Please design the toothed ring that turns a chain binder's barrel, either way, at up to 158 Nm.

Take the barrel's axis and the ring's mid-plane as datum. The barrel is 33.7 mm outside, within 0.3 mm, plus 0.08 mm of paint a side. At the mid-plane it has an 8 mm hole straight through, for an 8 × 45 mm spring pin that is driven from outside once the ring is on. The ring runs in a fork 18 mm wide.

The pawl pivots 53 mm from the axis, and its hub comes within 38 mm of it. Its tip is blunt, about 3.6 mm across, and reaches in to a radius of 27 mm. The driver may have only 30° of swing, of which play and the pawl's drop behind a tooth can take 5°. Mud and salt get in. Yearly need: 50,000.

Fifteen teeth give a click every 24°, which with 5° for play and drop fits into 30°; twelve would not. They are symmetric, because the ring drives both ways, and stand from 54 to 63 mm across. That leaves 6.5 mm to the pawl's hub, and gaps of about 5.5 mm at the root for the 3.6 mm tip. At 158 Nm a tooth takes about 5.5 kN, or some 63 MPa in shear at its foot.

Teeth this coarse can be forged to shape in C45, with 3° of draft and 1 mm radii, then hardened. Only the bore and the pin hole are cut.

The bore is 34.3 mm, to slip over the largest painted barrel at 34.16 mm. The pin hole enters through a tooth gap, nicks the flanks beside it, and stops blind under the tooth opposite, so the pin can't be driven through. At 16 mm wide the ring has 2 mm of side play.

The part in CadQuery (millimetres):

```python
"""Ratchet gear."""

import math
import cadquery as cq

DRAFT = 3
BARREL_D = 33.7
PIPE_TOLERANCE = 0.3  # either way on its outside, which stays as bought
GEAR_PIN_D = 8
GEAR_PIN_L = 45
TEETH, GEAR_D, GEAR_ROOT_D, GEAR_W = 15, 63, 54, 16
TOOTH_TIP, TOOTH_BASE, TOOTH_R = 4.2, 6.2, 1
GEAR_BORE, GEAR_CHAMFER = BARREL_D + PIPE_TOLERANCE + 0.3, 1  # slips over the largest coated barrel
DRILL_POINT = 118


def make_gear_forging():
    foot = GEAR_ROOT_D / 2 - 1
    tooth = (
        cq.Workplane("XY")
        .polyline([(foot, -TOOTH_BASE / 2), (GEAR_D / 2, -TOOTH_TIP / 2), (GEAR_D / 2, TOOTH_TIP / 2), (foot, TOOTH_BASE / 2)])
        .close()
        .extrude(-GEAR_W / 2)
        .val()
    )
    outline = (
        cq.Workplane("XY")
        .circle(GEAR_ROOT_D / 2)
        .extrude(-GEAR_W / 2)
        .polarArray(0, 0, 360, TEETH)
        .eachpoint(lambda loc: tooth.moved(loc), combine=True)
        .edges("|Z")
        .fillet(TOOTH_R)
        .faces(">Z")
        .wires()
        .val()
    )
    return (
        cq.Workplane("XY")
        .add(outline)
        .toPending()
        .extrude(GEAR_W / 2, taper=DRAFT)
        .mirror("XY", union=True)
    )


def drilled(start, end, d):
    """A blind hole along X, with the drill's point beyond its end."""
    point = d / 2 / math.tan(math.radians(DRILL_POINT / 2))
    return (
        cq.Workplane("XY")
        .polyline([(start, 0), (end + point, 0), (end, d / 2), (start, d / 2)])
        .close()
        .revolve(360, (0, 0, 0), (1, 0, 0))
    )


gear = (
    make_gear_forging()
    .faces(">Z")
    .workplane(origin=(0, 0, 0))
    .cskHole(GEAR_BORE, GEAR_BORE + 2 * GEAR_CHAMFER, 90)
    .cut(drilled(-GEAR_D / 2, GEAR_PIN_L / 2, GEAR_PIN_D))  # for its pin, from a tooth gap
)

result = gear
```
